A concrete nozzle is made to wobble so that its jet spreads. It hangs from this part, which is carried in two spherical plain bearings.

One bearing is fixed. The other rides on a disc, 12 mm off its centre, and runs round once a second. Along the disc's axis the bearings' centres are 196 mm apart. Each inner ring has a 20 mm bore and is 16 mm wide; the outer rings can't move along the axis. A fork elsewhere keeps the nozzle from turning.

Two 12 mm plates, which carry the nozzle, are welded on at 50 and 115 mm from the fixed bearing's centre. Their holes are 30.4 mm. With a full hose pulling behind the nozzle, a bearing sees up to 2 kN. The parts round it are sprayed with rebound and washed daily. Six a year.

The rod lies aslant between the bearings, so its centres are √(196² + 12²) = 196.4 mm apart, at 3.5° to the disc's axis. It is turned from S355 bar, which also welds well to the two plates.

Each end is a 19.96 mm seat for the bearing's 20 mm bore, 16 mm long, with a small chamfer. A 24 mm shoulder stands behind each seat. It bears on the inner ring only and leaves the ball free to tilt. The outer rings can't move, so the two shoulders hold the rod between the bearings, and no nuts or clips are needed at its ends.

Left dry, the seat in the disc's bearing would wear. It is soft and 0.04 mm loose, and the disc runs round it 3600 times an hour. Friction has a longer lever on the 29 mm ball than in the 20 mm bore, so once grit and water get in, the inner ring can slip on the seat instead of the ball in its outer ring. So that inner ring is glued to the rod with high-strength retaining compound, which fills such a gap. It is brushed thinly on the degreased seat only, to keep it out of the ball's joint, and sets before the disc turns. Even at a friction of 0.3 the ball drags with only 2 kN × 0.3 × 14.5 mm = 8.7 N·m. That is under 1 MPa over the seat's 10 cm², and such compounds hold over 10 MPa. To change the bearing, the disc's motor is taken off, and the disc is heated to about 250 °C and drawn off the rod while hot.

From the shoulders the rod widens to 30 mm, which slips into the plates' 30.4 mm holes. The highest bending is at the plate nearer the disc: 2 kN × 75 mm = 150 N·m, over 2.65 cm³ about 57 MPa. The rod is the same at both ends, so it can't go in the wrong way round.

The part in CadQuery (millimetres):

```python
"""Wobble rod. Between the fixed ball, at the origin, and the eccentric's."""

import math
import cadquery as cq

HEAD_T = 16
ORBIT_HALF = 135
ECCENTRIC = 12
ECCENTRIC_LENGTH = 56
BALL_BORE = 20
BALL_WIDTH = 16
BALL_RING = 12
WOBBLE_D = 30


def half_section(points):
    """Half of a turned piece's section, from (diameter, z) points."""
    return cq.Workplane("XZ").polyline([(d / 2, z) for d, z in points]).close()


ECCENTRIC_START = -ORBIT_HALF + HEAD_T  # along the orbit's axis
BALL_X = ORBIT_HALF - HEAD_T / 2
CRANK_X = ECCENTRIC_START + ECCENTRIC_LENGTH - BALL_RING / 2
WOBBLE_LENGTH = math.hypot(BALL_X - CRANK_X, ECCENTRIC)


def wobble_profile():
    d, shoulder, end = BALL_BORE - 0.04, BALL_WIDTH / 2, WOBBLE_LENGTH  # retaining compound fills the gap in the eccentric's ball
    half = [(0, shoulder), (d - 2, shoulder), (d, shoulder - 1), (d, -shoulder), (24, -shoulder), (24, -shoulder - 6), (WOBBLE_D, -shoulder - 9)]
    return [(d, -end - z) for d, z in half] + half[::-1]


result = half_section(wobble_profile()).revolve(360, (0, 0, 0), (0, 1, 0))
```
